Wanted: a crank for a worm gearmotor that lifts a sprung drive unit, 200 a year.

The shaft is 12 mm with a 4 mm key. It reaches 18 mm from the motor's mounting face, and the first 5.8 mm must stay clear. The motor gives 12 N m, 24 at peak.

The crank carries a bought roller, 19 mm in diameter and 12 wide, on an M6 screw of class 10.9, tightened to 14 N m. A spacer, 14 mm in diameter and 12 long, holds it away from the crank. From shaft height the roller must rise 15 mm and sink 15 mm. It bears up to 840 N, 18 mm in front of the crank's face, so the spacer has to stay firmly clamped. A frame plate lies 37 mm below the shaft. Indoors, a few strokes an hour.

Rise and fall of 15 mm make the throw 15 mm. At that distance the shaft's bore and the roller's thread still leave 6 mm of metal between them, so one flat plate can hold both.

I choose C45, 12.7 mm thick, which covers the free length of the shaft. At the peak of 24 N m the key presses with 4,000 N on about 11.7 x 1.5 mm, or 230 MPa; C45 bears that.

The roller's load tips its screw with 840 N x 18 mm = 15 N m. At 14 N m the screw clamps with about 11,700 N. With a 6.4 mm bore, the spacer's edge lifts only when the tipping passes 11,700 N x (14² + 6.4²) / (8 x 14) mm = 25 N m, so it stays clamped. The M6 thread therefore runs through the whole thickness, and the eye is 18 mm wide, so the 14 mm spacer sits on solid metal all round.

The hub is 30 mm wide. Its keyway faces away from the eye, where 7 mm of wall takes an M5 set screw. The outline is laser-cut; then the bore is reamed, the keyway broached and the threads cut. The crank sweeps 24 mm, well clear of the frame plate.

CAD program (build123d, mm):

```python
"""Lift crank. Its origin lies on the shaft's axis, in the face toward the motor, 5.8 in front of the mounting face."""

import math
from build123d import *

T13 = 12.7
LIFT_THROW = 15
WORM_SHAFT = 12
CRANK_T = T13
CRANK_HUB = 15
CRANK_EYE = 9
X, Y, Z = (1, 0, 0), (0, 1, 0), (0, 0, 1)
UP = (Align.CENTER, Align.CENTER, Align.MIN)
CUT = Mode.SUBTRACT


def seat(at, z=Z, x=None):
    """A place with its z axis along z."""
    return Plane(origin=at, z_dir=z, x_dir=x or (Y if abs(z[0]) > 0.9 else X)).location


def block(x, y, z, mode=Mode.ADD):
    """A box between the limits on each axis."""
    with Locations(tuple(sum(v) / 2 for v in (x, y, z))):
        Box(*(abs(v[1] - v[0]) for v in (x, y, z)), mode=mode)


def rod(d, at, way, length, mode=Mode.ADD):
    with Locations(seat(at, way)):
        Cylinder(d / 2, length, align=UP, mode=mode)


def drill(d, points, plane=Plane.XY):
    """Through holes, square to the plane."""
    with Locations(*(plane.location * Pos(*p) for p in points)):
        Hole(d / 2)


def outline(points, plane=Plane.XY):
    """A face through (u, v) or (u, v, corner radius)."""
    with BuildSketch() as sketch:
        with BuildLine():
            Polyline([p[:2] for p in points], close=True)
        make_face()
        for u, v, r in (p for p in points if len(p) == 3):
            fillet(sketch.vertices().sort_by_distance((u, v, 0))[0], r)
    return plane * sketch.sketch


KEY_W, KEYWAY_TO = 4, WORM_SHAFT / 2 + 1.8  # DIN 6885


def crank_face(throw):
    lean = math.asin((CRANK_HUB - CRANK_EYE) / throw)
    flank = [(c + r * math.sin(lean), r * math.cos(lean)) for c, r in ((0, CRANK_HUB), (throw, CRANK_EYE))]
    with BuildSketch() as face:
        Circle(CRANK_HUB)
        with Locations((throw, 0)):
            Circle(CRANK_EYE)
        add(outline(flank + [(x, -y) for x, y in flank[::-1]]))
    return face.sketch


throw = LIFT_THROW

with BuildPart() as p:
    extrude(crank_face(throw), CRANK_T, dir=Z)
    drill(WORM_SHAFT, [(0, 0)])
    drill(6, [(throw, 0)])
    block((-KEYWAY_TO, 0), (-KEY_W / 2, KEY_W / 2), (0, CRANK_T), CUT)
    rod(5, (-CRANK_HUB, 0, CRANK_T / 2), X, CRANK_HUB - KEYWAY_TO + 1, CUT)

result = p.part
```
